A removable panel closes the back of a transformer cabinet, and most of the warm air leaves through it while the roof fans are off. Positions are from the middle of the opening, seen from behind.

- The opening is 650 wide and 910 high, in a flat 2 mm frame. The frame's top and bottom borders are 45 mm high.
- The frame has M5 threads at x ±95 and ±285, y ±470.
- Cable glands and their nuts stand beside the opening, from x ±340 outward.
- Free area: at least 450 cm² in the upper half for warm air, and 200 cm² in the lower half for cool air.
- No hole may pass a 12.5 mm ball.
- An earth stud goes on the inner face at (-270, -160) and needs plain sheet round it.
- One person fits the panel, so its holes should find the threads without hunting.

Some 300 openings in one sheet call for a turret punch with a single slot tool. The panel is 1.5 mm DC01, punched, bent and powder coated.

The slot is 40 x 6 mm, well under the 12.5 mm limit, with an area of 2.32 cm². Eighteen rows of twelve in the upper half give 500 cm², and eight rows of twelve below give 223 cm². Pitches of 50 and 18 mm leave webs of 10 and 12 mm, and a plain band between the two fields takes the earth stud.

The sheet is 990 mm high, so it laps the frame by 40 mm above and below, where the screws are. Side flanges 20 mm deep stiffen it and enter the opening with 1.5 mm free on each side.

Those flanges also locate it. Their lower ends stand on the opening's edge, which brings the 6.6 mm holes within 0.5 mm of the right height. Sideways the panel still has to be nudged, and held until the first screw is in.

The model, in build123d:

```python
"""Rear panel."""

from build123d import *

SKIN = 1.5
CLEAR = {3: 3.2, 4: 4.5, 5: 5.5, 6: 6.6, 8: 9, 10: 11, 12: 13.5}  # clearance holes
HEIGHT = 1000
BORDER = 45
OPEN_H = HEIGHT - 2 * BORDER
FLANGE = 20
REAR_OPEN_W = 650
REAR_W = REAR_OPEN_W - 3
PANEL_H = HEIGHT - 10
PANEL_SCREW_Z = HEIGHT / 2 - 30
REAR_SCREWS = (-285, -95, 95, 285)
VENT, VENT_PITCH, INLET_Z, OUTLET_Z = (40, 6), (50, 18), -300, 275
REAR_VENTS = {INLET_Z: (12, 8), OUTLET_Z: (12, 18)}
DOWN = (Align.CENTER, Align.CENTER, Align.MAX)
SIGNS = (-1, 1)


def bent(t, *points):
    """Section of a sheet of thickness t, bent along this middle line."""
    with BuildSketch() as section:
        with BuildLine():
            FilletPolyline(*points, radius=1.5 * t)
        trace(line_width=t)
    return section.sketch


def channel(t, width, height):
    """U section with its back on the x axis; a negative height hangs down."""
    x, y = (width - t) / 2, t / 2 if height > 0 else -t / 2
    return bent(t, (-x, height), (-x, y), (x, y), (x, height))


width = REAR_W
screws = REAR_SCREWS
vents = REAR_VENTS

with BuildPart() as panel:
    Box(width - 4 * SKIN, PANEL_H, SKIN, align=DOWN)
    with BuildSketch(Plane.XZ.offset(OPEN_H / 2 - 0.5)):  # stood on these flanges, the panel has its holes in line
        add(channel(SKIN, width, -FLANGE))
    extrude(amount=3.5 - OPEN_H)
    with BuildSketch():
        for z, counts in vents.items():
            with Locations((0, z)), GridLocations(*VENT_PITCH, *counts):
                SlotOverall(*VENT)
        with Locations([(x, s * PANEL_SCREW_Z) for x in screws for s in SIGNS]):
            Circle(CLEAR[6] / 2)
    extrude(amount=-SKIN, mode=Mode.SUBTRACT)

result = panel.part
```
